Each end of a turning fixture frame is a square steel tube, 40 x 40 mm with a 3 mm wall, held against a faceplate by two M12 bolts that pass right through it. Tightened to 30 kN, they would dent the hollow tube and work loose, so this part takes the clamping force across it. It sits on the bolt's axis, from one outer face of the tube to the other. A neighbouring insert, 20 mm across, lies 26 mm away along the tube, and both must be fixed there for good. Four go into each frame, which makes 1,200 a year.

The job is pure compression, so a short piece of thick-walled tube does it. The bore is 13 mm, which gives the M12 bolt 0.5 mm all round. With 20 mm outside, the wall is 3.5 mm and the section π/4 x (20² - 13²) = 181 mm². At 30 kN that is 165 MPa, below the 235 at which S235 yields. A 2 mm wall on the same bore would have 94 mm² and see 318 MPa, so it would shorten and the bolt would lose its tension.

The length is 40 mm, flush with both faces of the frame's tube, so that bolt head and faceplate press on the sleeve itself. Between it and the neighbouring insert 6 mm stay free for the weld. It is sawn from stock tube and welded in; mild steel suits both the weld and the price of a piece this small.

CAD program (build123d, mm):

```python
"""Crush sleeve."""

from build123d import *

FRAME_TUBE = 40
CRUSH_D = 20
CRUSH_WALL = 3.5
d = CRUSH_D
wall = CRUSH_WALL
length = FRAME_TUBE

with BuildPart() as tube:
    with BuildSketch():
        Circle(d / 2)
        Circle(d / 2 - wall, mode=Mode.SUBTRACT)
    extrude(amount=length)

result = tube.part
```
